In a protection relay this conductor leads a measured current from an internal return bar back to its rear screw terminal.
Datum: the board's terminal-side face, z 0; y from the relay's rear face.
- At the terminal, a steel cage 5 mm long, centred at y 8.3, presses a 4 mm² wire up against the conductor's underside at z 8.9. The cage is 4.4 mm wide inside, and its roof comes down to z 10.0. A 2.5 mm screw tip bears on the conductor's top with up to 1300 N.
- A plastic wall from y 11.0 to 13.4 must be able to grip it.
- It passes the 1.6 mm board at y 18, through a slot of 4.9 x 1.6 mm.
- The return bar is crimped to it between z −25.9 and −30.9.
- 500 A for 1 s, without solder in the current's path; 60 N wire pull.
- 80,000 a year.

500 A for a second sets the section. The cage and the board slot leave room for a strip of 4 x 1 mm, so the density is 125 A/mm². In CuCr1Zr that heats the strip by about 100 K before its resistance rises; brass would heat by nearly 300 K.

Pure copper would run slightly cooler, but the screw's 1300 N on a 2.5 mm tip is 265 MPa, enough to dent it when soft. CuCr1Zr keeps its strength after a hot fault.

One strip, parted and bent once, runs from clamp to crimp, so there is no joint between them and the solder at the board only holds it. The blade starts at y 5.8, level with the cage's front edge, and supports the wire over the cage's full length. The bend has a 1 mm inside radius, equal to the thickness. The leg ends at z −30.9, the far end of the crimp. Corners at both ends are cut back 0.3 mm, to enter the housing and the board slot easily. Tin plating keeps the contact faces clean.

CAD program (build123d, mm):

```python
"""Wide contact."""

from build123d import *

PCB = 1.6
TAIL = 3
SCREW_Y = 8.3
SILL = 5.3
OPENING = 3.6
CAGE_L = 5
BLADE_W = {"narrow": 2, "wide": 4}
BLADE_T = 1
BLADE_R = 1
POINT = 0.3
LEG_W = 1
BLADE_TIP = SCREW_Y - CAGE_L / 2
BLADE_Z = SILL + OPENING
CUP_H = 18.8
RETURN_Y = 18
BAR_Z = CUP_H + 3.5
BAR_LAP = 7
CUT = Mode.SUBTRACT


def rects(w, h, z, at=((0, 0),), r=0):
    with BuildSketch(Plane.XY.offset(z)) as sketch:
        with Locations(*at):
            RectangleRounded(w, h, r) if r else Rectangle(w, h)
    return sketch.sketch


def strip(plane, points, t, r):
    """Section of a bent strip along its middle line."""
    with BuildSketch(plane) as sketch:
        with BuildLine():
            FilletPolyline(*points, radius=r + t / 2)
        trace(line_width=t)
    return sketch.sketch


def contact_line(kind, leg_y):
    """Middle line of a contact (y, z); a wide one's leg runs on through the board to the far end of the return bar's crimp."""
    z = BLADE_Z + BLADE_T / 2
    return [(BLADE_TIP, z), (leg_y, z), (leg_y, -TAIL if kind == "narrow" else -PCB - BAR_Z - BAR_LAP)]


kind = "wide"
leg_y = RETURN_Y

with BuildPart() as contact:
    extrude(strip(Plane.YZ, contact_line(kind, leg_y), BLADE_T, BLADE_R), BLADE_W[kind] / 2, both=True)
    if kind == "narrow":
        extrude(rects(2, 2, 0, [(s * (LEG_W / 2 + 1), leg_y) for s in (-1, 1)]), -TAIL, mode=CUT)
    edges = contact.edges()
    chamfer(edges.group_by(Axis.Y)[0].filter_by(Axis.Z) + edges.group_by(Axis.Z)[0].filter_by(Axis.Y), POINT)

result = contact.part
```
